A desktop router's base has a rail along each side. It joins the front and rear plates and carries one leg of the gantry.

Requirements, measured from the rail's rear end and its centreline:
- The end plates' inner faces are 290 mm apart. Each plate offers two M5 screws, 10 mm above and below the centreline, reaching 12 mm past its face.
- The gantry leg is a flat plate against the outer side, with six M5 screws: 81, 111 and 141 mm from the rear end, 10 mm above and below the centreline. The assembler must be able to shift the leg lengthwise before tightening.
- Gantry weight and cutting force add up to 46 N; allow for all of it on one rail.
- The rail hangs between the plates. The desk is 23 mm below its centreline, and the table is slid in from the side 22 mm above it.
- 20,000 a year, for indoor use.

The leg has to slide before it is clamped, and that calls for slots rather than drilled holes. A standard 20-series aluminium profile, 20 x 40 mm, has two slots on its outer side exactly 20 mm apart, which matches the leg's two rows of screws. It needs no die of our own.

The profile is 6063-T6, sawn to 290 mm and black anodised. Its two core holes, 4.2 mm wide, also lie 20 mm apart. They are tapped M5 to 14 mm at both ends, so a screw reaching 12 mm doesn't bottom.

Stood on edge, the section is far stiffer than the load needs. A solid 20 x 40 bar has 107,000 mm⁴. Even at a quarter of that, 46 N at mid-length bends the rail 46 x 290³ / (48 x 70,000 x 26,700) = 0.01 mm.

CAD program (CadQuery, mm):

```python
"""Side rail, along Z with Y up. The origin is on the centreline at mid-length; the rear end is at Z = -145."""

import math
import cadquery as cq

RAIL_LENGTH = 290
GRID = 20  # 20-series T-slot profile, slot 6
SLOT_HALF = [(3.1, 0), (3.1, 1.8), (5.5, 1.8), (5.5, 3.3), (2.7, 6.1)]  # across the slot, below the face
RAIL_VOID = [(2.7, 6.1), (5.9, 2.9), (8.2, 2.9)]
PROFILE_CORNER, PROFILE_BLEND = 1.5, 0.4
CORE_HOLE, END_TAP_DEPTH = 4.2, 14  # tapped M5


def rounded(corners):
    """A closed wire from (x, y, radius) corners."""
    outline = cq.Wire.makePolygon([cq.Vector(x, y, 0) for x, y, _ in corners], close=True)
    for radius in sorted({c[2] for c in corners} - {0}):
        spots = [c[:2] for c in corners if c[2] == radius]
        vertices = [v for v in outline.Vertices() if any(math.dist((v.X, v.Y), s) < 1e-4 for s in spots)]
        outline = outline.fillet2D(radius, vertices)
    return outline


def both_sides(half):
    """A slot's outline from its one flank."""
    return [(-a, b) for a, b in half] + half[::-1]


def profile_outline(cells):
    """Corners (u, v, radius) of a 20-series profile, one cell wide and so many high."""
    corners = []
    for k, (along, out) in enumerate([(1, cells), (cells, 1)] * 2):
        side = [(-along * GRID / 2, 0, PROFILE_CORNER)]
        side += [((n - (along - 1) / 2) * GRID + a, depth, PROFILE_BLEND) for n in range(along) for a, depth in both_sides(SLOT_HALF)]
        turn = 1j ** k
        for a, depth, r in side:
            p = complex(a, depth - out * GRID / 2) * turn
            corners.append((round(p.real, 3), round(p.imag, 3), r))
    return corners


def rail_void():
    half = RAIL_VOID + [(u, -v) for u, v in RAIL_VOID[::-1]]
    return [(u, v, PROFILE_BLEND) for u, v in [(-u, -v) for u, v in half] + half][::-1]


def profile_cores(cells):
    return [(0, (n - (cells - 1) / 2) * GRID) for n in range(cells)]


cells = 2
length = RAIL_LENGTH

profile = (
    cq.Workplane("XY")
    .newObject([rounded(profile_outline(cells)), rounded(rail_void())])
    .toPending()
    .pushPoints(profile_cores(cells))
    .circle(CORE_HOLE / 2)
    .extrude(length / 2, both=True)
)
for end in (">Z", "<Z"):
    profile = (
        profile.faces(end)
        .workplane(origin=(0, 0, 0))
        .pushPoints(profile_cores(cells))
        .hole(2 * 2.5, END_TAP_DEPTH)
    )

result = profile
```
